- Carries a depth camera and two speakers high in the front of a delivery robot, behind its shell.
- Datum: centre line and drive axle, y rearward, heights from the floor.
- Support: the front face of a steel frame at y = -105, with M4 nuts at x ±16, 871 high.
- Camera: 90 x 25 x 25, underside at 888.5, front at y = -207. M3 threads in its underside at x ±14, y = -194.5. Nothing may stand in front of it.
- Speakers: 28 x 40 x 14, facing up, at (±36, -148), each with two M3 holes 48 apart along y. They are screwed down from above.
- Mass carried: about 0.11 kg. Its camera must not shake as the robot crosses sills.
- 1,000 a year.

The load is about 1 N, so stiffness and simple fitting decide this part. It is an angle with one bend, laser cut from 2 mm S235, tumbled and zinc plated.

The top is 104 mm wide, enough for both speakers side by side. It reaches from the frame to y = -201, so the camera's front overhangs it by 6 mm and no edge enters the picture. Camera and speakers share one level, which keeps the sheet flat.

The flange turns down 25.5 mm and lies on the frame's front face, where two M4 screws go in from the front through 4.5 mm holes.

The camera is screwed from below through 3.4 mm holes. The speakers' screws come from above, and a loose nut underneath would be hard to hold, so four 4.2 mm holes take self-clinching M3 nuts.

The model, in build123d:

```python
"""Sensor shelf. Carries the upper camera and the speakers. Its top lies on z = 0, which is 888.5 above the floor; x and y are the robot's."""

from build123d import *

UPPER_WINDOW_Z = 901
DOORS_Z = 611  # middle of the gap between the doors; the body's frame is symmetric about it
CAMERA, CAMERA_HOLES = (90, 25, 25), 28
UPPER_CAMERA_Y = -207
PLATE_OFF = 230
ROOF_Z = DOORS_Z + PLATE_OFF
FRAME_FRONT = -105
SHELF_SCREW_H = 30
LIGHT_T = 2
SPEAKERS, SPEAKER_PITCH, SENSOR_SHELF_X = [(-36, -148), (36, -148)], 48, 16
NUT_HOLE = {3: 4.2, 4: 5.4}  # for self-clinching nuts
SUB = Mode.SUBTRACT


def across(y):
    """The upright plane at y, sketched in x and z; it faces the front."""
    return Plane.XZ.offset(-y)


def rod(at, along, d, length):
    return Solid.make_cylinder(d / 2, length, Plane(at, z_dir=along))


def holes(plane, points, d, depth=12):
    """Holes in the part that is being built, reaching depth to both sides of the plane."""
    add([rod(plane.from_local_coords((*p, -depth)), plane.z_dir, d, 2 * depth) for p in points], mode=SUB)


def folded(plane, path, t, width):
    """Sheet folded along a path through the middle of its thickness, with an inside radius of one thickness."""
    path = [Vector(*p) for p in path]
    ways = [(b - a).normalized() for a, b in zip(path, path[1:])]
    normals = [Vector(-w.Y, w.X) for w in ways]
    mitres = [normals[0], *[(a + b) / (1 + a.dot(b)) for a, b in zip(normals, normals[1:])], normals[-1]]
    left, right = ([p + m * (s * t / 2) for p, m in zip(path, mitres)] for s in (1, -1))
    with BuildPart() as sheet:
        with BuildSketch(plane) as section:
            Polygon(*right, *reversed(left), align=None)
            for k in range(1, len(path) - 1):
                inner, outer = (left, right) if ways[k - 1].cross(ways[k]).Z > 0 else (right, left)
                fillet(section.vertices().sort_by_distance(inner[k])[0], t)
                fillet(section.vertices().sort_by_distance(outer[k])[0], 2 * t)
        extrude(amount=width / 2, both=True)
    return sheet.part


def camera_screws(front):
    return [(s * CAMERA_HOLES / 2, front + CAMERA[1] / 2) for s in (-1, 1)]


SENSOR_SHELF_Z = UPPER_WINDOW_Z - CAMERA[2] / 2
SPEAKER_SCREWS = [(x, y + s * SPEAKER_PITCH / 2) for x, y in SPEAKERS for s in (-1, 1)]

half, screws = LIGHT_T / 2, ROOF_Z + SHELF_SCREW_H - SENSOR_SHELF_Z
y = FRAME_FRONT - half
with BuildPart() as shelf:
    add(folded(Plane.YZ, [(UPPER_CAMERA_Y + 6, -half), (y, -half), (y, screws - 8)], LIGHT_T, 104))
    holes(Plane.XY, camera_screws(UPPER_CAMERA_Y), 3.4)
    holes(Plane.XY, SPEAKER_SCREWS, NUT_HOLE[3])
    holes(across(y), [(s * SENSOR_SHELF_X, screws) for s in (-1, 1)], 4.5)

result = shelf.part
```
